On an outdoor drone, a hollow plastic tower stands on the frame's flat deck, and cables pass from one to the other. Rain must not get in at that joint (IP45).

- Datum: the aircraft's centre line, Y toward the nose, in mm.
- The tower's floor covers this right half, mirrored: (57.3, 67.7), (57.3, 86.5), (39.4, 117.4), (33.7, 142.3).
- The cable opening is 56 wide and 24 long, centred at (0, 93).
- Four screws at (±46, 79) and (±29, 114) pull the floor down. Their holes in the deck are 3.4 across and must lie on the dry side.
- The tower's seat for the seal will follow your outline and leaves 0.8 mm of height.
- The tower comes off for repair.
- 20,000 a year.

One closed ring round the opening and all four screws seals everything at once, so the screws need no washers of their own.

I cut it from closed-cell foam 1.2 mm thick. In the 0.8 mm seat it is squeezed by a third, which four small screws can manage on a plastic floor. A steel-rule die cuts the ring in one stroke.

The outer edge runs about 2.3 mm inside the edge of the tower's floor, so the seat keeps a rim outside it. The band is 3.2 mm wide. Its inner edge stays at least 5 mm from every screw's centre, which leaves room for the screw bosses. The outer corners have a 4 mm radius.

CAD program (FreeCAD, mm):

```python
"""Deck gasket. Lies between frame and tower, round the cable way and the screws"""

import FreeCAD as App
import Part
from FreeCAD import Vector

GASKET_T = 1.2
GASKET_W = 3.2
HULL_CORNER = 4
TOWER_PLAN = [(59, 66), (59, 87), (41, 118), (35, 144)]


def both(half):
    """A right half and its mirror image, as one anticlockwise outline."""
    return [*half, *[(-x, y) for x, y in reversed(half)]]


def inset(points, by):
    """An anticlockwise outline with each side moved inward."""
    moved = []
    for before, corner, after in zip([points[-1], *points], points, [*points[1:], points[0]]):
        a, b = [Vector(p[1] - q[1], q[0] - p[0], 0).normalize() for p, q in ((before, corner), (corner, after))]
        shift = (a + b) * (by / (1 + a.dot(b)))
        moved.append((corner[0] + shift.x, corner[1] + shift.y))
    return moved


def plate(points, thickness, by=0, corner=0):
    """A flat plate on the XY plane, with its upright edges rounded."""
    corners = [Vector(x, y, 0) for x, y in inset(points, by)]
    face = Part.Face(Part.makePolygon([*corners, corners[0]]))
    solid = face.extrude(Vector(0, 0, thickness))
    if corner:
        upright = [e for e in solid.Edges if e.BoundBox.ZLength > thickness / 2]
        solid = solid.makeFillet(max(corner - by, 0.4), upright)
    return solid


TOWER_SEAL = inset(both(TOWER_PLAN), 4)[:len(TOWER_PLAN)]
half = TOWER_SEAL
flare = 0
width = GASKET_W

gasket = plate(both(half), GASKET_T, flare, HULL_CORNER)
gasket = gasket.cut(plate(both(half), GASKET_T, flare + width, HULL_CORNER))

result = gasket
Part.show(result)
```
